The right wing panel of a model aircraft needs a skin under its nose that keeps the section's shape and, with the upper skin and the spar's web, resists about 1.3 N m of twist from the elevon. The panel is 1,005 mm long, with a chord of 315 mm at the root and 210 mm at the outer end, where the front of the chord lies 8 mm further aft. In percent of chord, the lower outline turns at 3.4 aft and 0.9 up with a 12 mm radius, then at 12 aft with a 90 mm radius, and runs flat from there. In front the skin meets a round leading edge of 8 mm, which rounds off the outline's front corner, 0.9% ahead and 3.8% up; behind, it is glued on a spar cap 10 mm wide, centred at 25% of chord. The ribs and cap are let in 0.6 mm for it, and are at most 69 mm apart. Film covers it. Two a year.

The recess settles the thickness, 0.6 mm, and thin plywood is stiff enough in shear at that. Ahead of the spar the closed nose encloses about 1,800 mm² near the elevon, so 1.3 N m gives 1,300 / (2 x 1,800 x 0.6) = 0.6 MPa.

Bending is harder than carrying the load. Round the 12 mm radius the surface stretches by 0.3 / 12 = 2.5%, too much for dry plywood. The blank is cut flat by laser and then steamed over a former.

The rear edge runs to the back of the spar cap, which gives the full 10 mm for glue. The front edge butts on the leading edge instead of wrapping round it, which avoids a still tighter bend. The skin is one piece from root to outer end, about 80 mm deep in plan at the root and 53 mm at the end.

The part in build123d (millimetres):

```python
"""Right lower sheeting. x runs outward from the aircraft's middle, with the panel's root at 195; y runs forward from the front of the root's chord, z up from the flat underside."""

import math
from build123d import *

SHEETING = 0.6
ROOT_X = 195
JOINT_X = 1200
ROOT_CHORD, TIP_CHORD, SWEEP, DOWEL_D = 315, 210, 8, 8
REFLEX = 4.6  # height of the trailing edge in % of chord
SECTION = [(100, REFLEX, 0), (84, 5.5, 200), (52, 10.9, 300), (36, 12.5, 200), (19, 12.5, 70), (10, 10.7, 55), (3.4, 7.8, 22),
           (-0.9, 3.8, DOWEL_D / 2), (3.4, 0.9, 12), (12, 0, 90), (68, 0, 30), (86, 1.4, 60), (100, REFLEX, 0)]
CREST = 3
NOSE = 7
BELLY = 9
TAIL_CUT = 6
SPAR_AT = 25
CAP = (10, 5)
SHEETING_NOSE = 7.2  # the sheeting butts on the leading edge, so far behind the corner of the nose


def station(x):
    """Leading edge and chord at x."""
    share = min(max((x - ROOT_X) / (JOINT_X - ROOT_X), 0), 1)
    return -SWEEP * share, ROOT_CHORD + share * (TIP_CHORD - ROOT_CHORD)


def chord_y(x, percent):
    lead, chord = station(x)
    return lead - percent * chord / 100


def corners(x, cut=TAIL_CUT):
    """The section at x, as corners with their radii."""
    found = [(Vector(chord_y(x, aft), up * station(x)[1] / 100), radius) for aft, up, radius in SECTION]
    for end, near in ((0, 1), (-1, -2)):
        found[end] = (found[end][0] + (found[near][0] - found[end][0]).normalized() * cut, 0)
    return found


def on_facet(x, facet, y):
    (a, _), (b, _) = corners(x)[facet:facet + 2]
    return a + (b - a) * ((y - a.X) / (b.X - a.X))


def nose_corners(x, y, facet=CREST):
    """The part of the section that lies ahead of y, which falls on that upper facet."""
    return [(on_facet(x, facet, y), 0), *corners(x)[facet + 1:BELLY + 1], (on_facet(x, BELLY, y), 0)]


def sheeted_corners(x, more=0):
    """From the spar's rear edge round the nose and back to it."""
    return nose_corners(x, chord_y(x, SPAR_AT) - CAP[0] / 2 - more)


def sheeting_corners(x, upper):
    points, k = sheeted_corners(x), NOSE - CREST
    nose, near = points[k][0], points[k - 1 if upper else k + 1][0]
    butt = (nose + (near - nose).normalized() * SHEETING_NOSE, 0)
    return [*points[:k], butt] if upper else [butt, *points[k + 1:]]


def rounded(points, out=0.0):
    """For each corner the three points of its arc, out beyond the section; one point for each end."""
    normal = lambda way: Vector(-way.Y, way.X)
    ways = [(b - a).normalized() for (a, _), (b, _) in zip(points, points[1:])]
    arcs = []
    for (corner, radius), come, go in zip(points[1:], ways, ways[1:]):
        turn = math.atan2(come.cross(go).Z, come.dot(go))
        bulge = -math.copysign(radius, turn)
        centre = corner - come * radius * math.tan(abs(turn) / 2) - normal(come) * bulge
        arcs.append([centre + way * (bulge + out) for way in (normal(come), normal(come + go).normalized(), normal(go))])
    return [[points[0][0] + normal(ways[0]) * out], *arcs, [points[-1][0] + normal(ways[-1]) * out]]


def path(arcs):
    edges = []
    for arc, after in zip(arcs, arcs[1:] + [None]):
        edges += [Edge.make_three_point_arc(*arc)] if len(arc) == 3 else []
        edges += [Edge.make_line(arc[-1], after[0])] if after else []
    return edges


def filled(arcs):
    face = Face(Wire(path(arcs) + [Edge.make_line(arcs[-1][-1], arcs[0][0])]))
    return face if face.normal_at().Z > 0 else -face


def band(points, inner, outer):
    """A skin on the section, between two distances from it."""
    return filled(rounded(points, inner) + [arc[::-1] for arc in rounded(points, outer)[::-1]])


def skin(stations, points, inner, outer):
    """A thin skin through the sections points(x) at those stations."""
    with BuildPart() as piece:
        for x in stations:
            with BuildSketch(Plane.YZ.offset(x)):
                add(band(points(x), inner, outer))
        loft(ruled=True)
    return piece.part


side = 1
part = skin((ROOT_X, JOINT_X), lambda x: sheeting_corners(x, False), -SHEETING, 0)
side = side

result = part if side > 0 else mirror(part, Plane.YZ)
```
